- Upper half of the case round a toy's gearmotor; bricks and two electrical contacts sit on it.
- Datum: centre of the case at its base, x along the motor.
- Lower half: ABS, 31.8 × 15.8 mm, rim at 9 mm, with a locating lip 0.5 mm high set 1.3 mm in from the outside. It takes the motor's torque.
- Motor: 12 mm wide, top at 14 mm, from x = −10.9 to 13.1. It must not lift.
- Output axle: 4.78 mm, turning at height 9 mm, leaves at the +x end. Its 6.2 mm collar ends at x = 14.6.
- Over the motor: a lead socket, 7 × 4 × 2.9 mm, and its leads.
- Top face at 19.2 mm: eight stud places at 8 mm pitch. Those at (±12, −4) take riveted metal studs with 2.4 mm shoulders.
- Indoors; 20,000 a year.

The collar leaves 15.9 − 14.6 = 1.3 mm at the end of the case, so the walls are 1.2 mm. The roof is 1.2 mm too. It is an ABS moulding, because bricks must grip its six studs and ABS can be cemented to the lower half. The other two stud places are 2.45 mm holes for the metal studs.

Between motor and roof there are 4 mm. Two ribs hang down through that height and rest on the motor, one on its can and one at the front of the gearbox, so it cannot lift. The gap between them lets the leads cross.

Both ribs stand at y = 2 mm, off the middle. That leaves about 4 mm between rib and side wall, a pocket that just holds the 4 mm socket.

The axle leaves through a half-round notch of 2.55 mm radius at the parting, which the mould's core forms without a slide.

CAD program (CadQuery, mm):

```python
"""Motor cover."""

import math

import cadquery as cq

PITCH = 8
PLATE = 3.2  # height of one level; a brick is three
GAP = 0.1  # each side, inside the grid
STUD_D, STUD_H = 4.9, 1.8
ROOF = 1.2
LEAD_IN = 0.3
DRAFT = 0.5
HOLE_D, HOLE_Z = 4.9, 5.8
TERMINAL_HOLE = 2.45
CASE_LEVELS = 6
CASE_H = CASE_LEVELS * PLATE
COVER_WALL = 1.2
MOTOR_H = 10
MOTOR_Z = PLATE + HOLE_Z
MOTOR_FRONT = 13.1
MOTOR_TERMINALS = [(-12, -4), (12, -4)]
MOTOR_RIB_Y, MOTOR_RIBS = 2, [(-5, 1), (11, 14.7)]  # ribs that hold the motor down, from and to


def span(n):
    return n * PITCH - 2 * GAP


def grid(nx, ny):
    return [((i - (nx - 1) / 2) * PITCH, (j - (ny - 1) / 2) * PITCH) for i in range(nx) for j in range(ny)]


def block(length, width, height, z):
    return cq.Workplane("XY", origin=(0, 0, z)).rect(length, width).extrude(height, taper=DRAFT)


def cover(nx, ny, split, terminals):
    top = cq.Workplane("XY", origin=(0, 0, CASE_H))
    studs = top.pushPoints([at for at in grid(nx, ny) if at not in terminals]).circle(STUD_D / 2).extrude(STUD_H)
    holes = top.pushPoints(terminals).circle(TERMINAL_HOLE / 2).extrude(-ROOF)
    return (
        block(span(nx), span(ny), CASE_H - split, split)
        .cut(block(span(nx) - 2 * COVER_WALL, span(ny) - 2 * COVER_WALL, CASE_H - ROOF - split, split))
        .union(studs)
        .faces(">Z")
        .edges()
        .chamfer(LEAD_IN)
        .cut(holes)
    )


def shaft_way():
    """The opening for the output axle in the motor case's end."""
    return (
        cq.Workplane("YZ", origin=(MOTOR_FRONT, 0, MOTOR_Z))
        .circle(HOLE_D / 2 + GAP)
        .extrude(span(4) / 2 + 1 - MOTOR_FRONT)
    )


def rib(start, end):
    """A rib that widens upwards to the roof."""
    bottom = MOTOR_Z + MOTOR_H / 2
    height = CASE_H - ROOF - bottom
    growth = 2 * height * math.tan(math.radians(DRAFT))
    return (
        cq.Workplane("XY", origin=((start + end) / 2, MOTOR_RIB_Y, bottom))
        .rect(end - start, ROOF)
        .workplane(offset=height)
        .rect(end - start + growth, ROOF + growth)
        .loft(ruled=True)
    )


part = cover(4, 2, MOTOR_Z, MOTOR_TERMINALS)
for start, end in MOTOR_RIBS:  # the leads cross between the ribs; their socket lies between the rear one and the wall
    part = part.union(rib(start, end))

result = part.cut(shaft_way())
```
